A spray tank on a drone needs a small screw cap that lets air in as the pumps draw 8 L/min, yet keeps the liquid in when it sloshes.

- Neck: 64 mm over its thread, 58.4 mm under it; right-hand, 5 mm pitch, two turns, 15° flanks; the thread starts about 5 mm below the lip. Neck sizes scatter by about 1%.
- Lip: flat from 34 to 54.6 mm across, 26 mm above the tank's top.
- Flat gasket on the lip, 39 × 59.8 × 3 mm, in fluoroelastomer.
- A bought snap-in breather valve needs a 5 mm hole.
- Opened and closed by hand in wet gloves.
- Contents: pesticide and liquid fertiliser; sun, 0 to 40 °C.
- 3,000 a year.

Polypropylene resists the chemicals and is cheap to mould. Plain grades turn brittle in the sun, so it must be a UV-stabilised one. At 3,000 a year an unscrewing core is hard to justify, so the blank is moulded plain inside and the thread is turned afterwards.

The groove leaves 0.8 mm of radial play, which covers the neck's scatter, and still overlaps the thread by 2 mm. Its floor keeps at least 2 mm of wall behind it. A chamfered relief at the top is there for the cutting tool to run out. The groove ends inside it, with its middle 0.9 mm below the lip; a third of a turn more, 1.7 mm higher, and it would cut up to 1.6 mm into the ledge round the gasket.

Hand force spread over the whole gasket would seal poorly. A bead only 1.5 mm wide and 0.45 mm high presses into it instead. The roof is 2.6 mm thick, with the breather's hole in the middle. For wet gloves, eight ribs stand out to 75.6 mm across, above a 77 mm rim. The skirt reaches 22 mm below the lip.

The model, in FreeCAD:

```python
"""Vent cap."""

import math

import FreeCAD as App
import Part
from FreeCAD import Vector

O = Vector(0, 0, 0)
Z = Vector(0, 0, 1)
XY = App.Placement()
XZ = App.Placement(O, App.Rotation(Vector(1, 0, 0), 90))


def paired(half):
    """Points on the +x side, and then their mirror images in the order that closes an outline."""
    return [*half, *((-p[0], *p[1:]) for p in reversed(half))]


VENT_D = 64
NECK_PITCH = 5
NECK_THREAD = 2.8
THREAD_TOP = -4.6
THREAD_FLANK = 15
THREAD_PLAY, GROOVE_FLOOR, GROOVE_TOP, CAP_RELIEF = 0.8, 2, THREAD_TOP + NECK_PITCH + 0.4, 1.5 * NECK_PITCH  # the play takes 1% of scatter in the necks
SKIRTS = (17.5, 22, 16.5)  # how far the tank's three caps reach over their necks; the second value is this cap's
CAP_WALL = 2.6
CAP_LEDGE = 2
GASKET_T = 3
BREATHER_D = 5
CAP_BEAD = (7, 1.5, 0.45)  # from the thread's crest, width, height: a hand can press this narrow bead into the gasket


def outline(corners, plane=XY):
    """A closed wire through corners (x, y) or (x, y, radius)."""
    points = [plane.multVec(Vector(c[0], c[1], 0)) for c in corners]
    bends = []
    for i, corner in enumerate(corners):
        p = points[i]
        if len(corner) > 2 and corner[2]:
            radius = corner[2]
            back = (points[i - 1] - p).normalize()
            ahead = (points[(i + 1) % len(points)] - p).normalize()
            half = back.getAngle(ahead) / 2
            inward = (back + ahead).normalize()
            reach = radius / math.tan(half)
            bends.append((p + back * reach, p + inward * (radius / math.sin(half) - radius), p + ahead * reach))
        else:
            bends.append((p,))
    edges = []
    for i, bend in enumerate(bends):
        edges.append(Part.LineSegment(bends[i - 1][-1], bend[0]).toShape())
        if len(bend) > 1:
            edges.append(Part.Arc(*bend).toShape())
    return Part.Wire(edges)


def spun(profile):
    """Revolves a profile of (radius, z) about z."""
    return Part.Face(outline(profile, XZ)).revolve(O, Z, 360)


def thread_turns(tip, width, top, turns):
    """Right-hand turns, in one solid, of a trapezoid whose narrow side lies outward, at the radius tip; the first ends at the height top."""
    low, depth = top - turns * NECK_PITCH, NECK_THREAD + 0.6
    half = [(width / 2, 0), (width / 2 + depth * math.tan(math.radians(THREAD_FLANK)), depth)]
    section = outline([(tip - inward, low + up) for up, inward in paired(half)], XZ)
    helix = Part.makeLongHelix(NECK_PITCH, turns * NECK_PITCH, tip, 0)
    helix.translate(Vector(0, 0, low))
    return Part.Wire(helix.Edges).makePipeShell([section], True, True)


def cap_shell(d, skirt, wall=CAP_WALL):
    """The blank of a screw cap over a neck of diameter d, whose lip is z = 0."""
    bore, r, top, (inside, wide, high) = d / 2 + THREAD_PLAY - NECK_THREAD, d / 2 + wall, GASKET_T + CAP_WALL, CAP_BEAD
    bead = [(d / 2 - inside - x, GASKET_T - z) for x, z in paired([(wide / 2 + high, 0), (wide / 2, high)])]
    shell = spun([(0, GASKET_T), *bead, (bore - 0.15, GASKET_T), (bore + 0.1, 2 - skirt), (bore + NECK_THREAD + 0.1, -skirt), (r + 0.7, -skirt), (r + 0.3, top, 2), (0, top)])
    return shell, top


def cap_thread(d, skirt):
    """A chamfered relief under the gasket's seat, and a groove whose lower flank bears on the neck's thread."""
    floor, top, low, run_out = d / 2 + THREAD_PLAY, GASKET_T - CAP_LEDGE, GASKET_T - CAP_RELIEF, NECK_THREAD + 1
    relief = spun([(0, top), (floor, top), (floor, low), (floor - run_out, low - run_out), (0, low - run_out)])
    groove = thread_turns(floor - 0.02, GROOVE_FLOOR, GROOVE_TOP, math.ceil((skirt + 3) / NECK_PITCH))
    groove = groove.rotated(O, Z, -120).translated(Vector(0, 0, -NECK_PITCH / 3))  # screwed back a third of a turn, to end in the relief and spare the ledge
    return relief, groove


def grip_ribs(count, inner, outer, width, low, top):
    lean = (top - low) * math.tan(math.radians(1))
    ends = [outline([(inner + t, t - width / 2), (outer - t, t - width / 2, 1), (outer - t, width / 2 - t, 1), (inner + t, width / 2 - t)], App.Placement(Vector(0, 0, z), App.Rotation())) for z, t in ((low, 0), (top, lean))]
    rib = Part.makeLoft(ends, True)
    return [rib.rotated(O, Z, (180 + 360 * k) / count) for k in range(count)]


machined = True

low = -SKIRTS[1]
cap, top = cap_shell(VENT_D, SKIRTS[1])
rim = spun([(34, low), (38.5, low), (38.3, low + 2.5), (34, low + 2.5)])
cap = cap.fuse(rim).removeSplitter()
cap = cap.multiFuse(grip_ribs(8, 33.4, 37.8, 3.6, low, top - 0.5)).removeSplitter()
cap = cap.cut(Part.makeCylinder(BREATHER_D / 2, 10))
if machined:
    relief, groove = cap_thread(VENT_D, SKIRTS[1])
    cap = cap.cut(relief).cut(groove)

result = cap
Part.show(result)
```
